People push cloth by hand onto the rear of a moving mesh bed. At its left end run a chain and a bearing, which this guard must cover from above and behind.

Datum: the roller's axis, with distances leftward from the machine's middle.
- Chain at 855 to 866 mm, reaching 57 mm from the axis; shaft and bearing end at 960 mm.
- The roller is moved up to 25 mm rearward to tension the mesh. The guard must follow and stay 5 mm clear.
- Fixing: three M5 threads with sleeves whose tops are 62 mm above the axis. They are at 913 and 992 mm, 132.5 mm ahead of it, and at 992 mm, 12.5 mm behind it.
- From behind, the cabinet is open down to 116 mm below the axis.
- A hand may lean on the inner edge with 200 N.
- 200 a year.

The guard has a top and a back, so I fold one piece of 3 mm DC01 to an angle and powder coat it. It runs from 846 to 1005 mm, past the chain on one side and the bearing on the other.

The top lies on the sleeves, 62 mm above the axis and 5 mm over the chain. The back stands 64.5 mm behind the axis, 7 mm or more clear, and hangs 200 mm down. It ends 138 mm below the axis and closes the cabinet's opening with 22 mm to spare.

Three slots, 5.5 mm wide with 25 mm of travel, let the guard be moved rearward with the roller, so the clearance is kept as the mesh stretches.

Thickness comes from the leaning hand. At the front, the inner edge overhangs the nearest screw by 67 mm. If only a 100 mm strip carries the 200 N, it tips over that screw's sleeve and is held down by the screw 79 mm further out. It then bends 200 × 67² × 146 / (3 × 210,000 × 225) = 0.9 mm, within the 5 mm over the chain. Over the roller the nearest screw is 146 mm away and the folded back must stiffen the edge, so a load test has to show that it stays off the chain there.

The part in FreeCAD (millimetres):

```python
"""Left rear guard. x runs from the machine's middle, left is negative; y points rearward and z up. The roller's axis lies at y = 2027.5, z = -62."""

import math
import FreeCAD as App
import Part
from FreeCAD import Vector

PLATE = 3
CLEARANCE = {3: 3.4, 4: 4.5, 5: 5.5, 6: 6.6, 10: 11}
TAKE_UP = (-5, 25)  # the roller's travel from its drawn place, rearward positive; the slots follow the 25
GUARD_X = 846
REAR_GUARD_X = (GUARD_X, 1005)
REAR_GUARD_Y = (1860, 2092)
REAR_GUARD_DROP = 200
REAR_GUARD_SCREWS = ((913, 1895), (992, 1895), (992, 2040))


def folded(x, front, rear, drop, t):
    """Section of a folded sheet: the inner faces run through z = 0 and y = rear, the inner radius is t."""
    y, z = rear - t, -t  # the bend's axis
    c = math.sqrt(0.5)
    p = [Vector(x, *point) for point in (
        (front, 0), (y, 0), (rear, z), (rear, -drop),
        (rear + t, -drop), (rear + t, z), (y, t), (front, t),
    )]
    inside = Vector(x, y + t * c, z + t * c)
    outside = Vector(x, y + 2 * t * c, z + 2 * t * c)
    edges = [
        Part.LineSegment(p[0], p[1]),
        Part.Arc(p[1], inside, p[2]),
        Part.LineSegment(p[2], p[3]),
        Part.LineSegment(p[3], p[4]),
        Part.LineSegment(p[4], p[5]),
        Part.Arc(p[5], outside, p[6]),
        Part.LineSegment(p[6], p[7]),
        Part.LineSegment(p[7], p[0]),
    ]
    return Part.Face(Part.Wire([e.toShape() for e in edges]))


def slot(x, start, end, width):
    """Outline of a slot along y, from centre to centre."""
    r = width / 2
    a, b = Vector(x - r, start, 0), Vector(x + r, start, 0)
    c, d = Vector(x + r, end, 0), Vector(x - r, end, 0)
    edges = [
        Part.Arc(a, Vector(x, start - r, 0), b),
        Part.LineSegment(b, c),
        Part.Arc(c, Vector(x, end + r, 0), d),
        Part.LineSegment(d, a),
    ]
    return Part.Face(Part.Wire([e.toShape() for e in edges]))


side = -1

(front, rear), (inner, outer) = REAR_GUARD_Y, REAR_GUARD_X
part = folded(side * inner, front, rear, REAR_GUARD_DROP, PLATE).extrude(Vector(side * (outer - inner), 0, 0))
slots = [
    slot(side * x, y - TAKE_UP[1], y, CLEARANCE[5]).extrude(Vector(0, 0, PLATE))
    for x, y in REAR_GUARD_SCREWS
]

result = part.cut(slots)
Part.show(result)
```
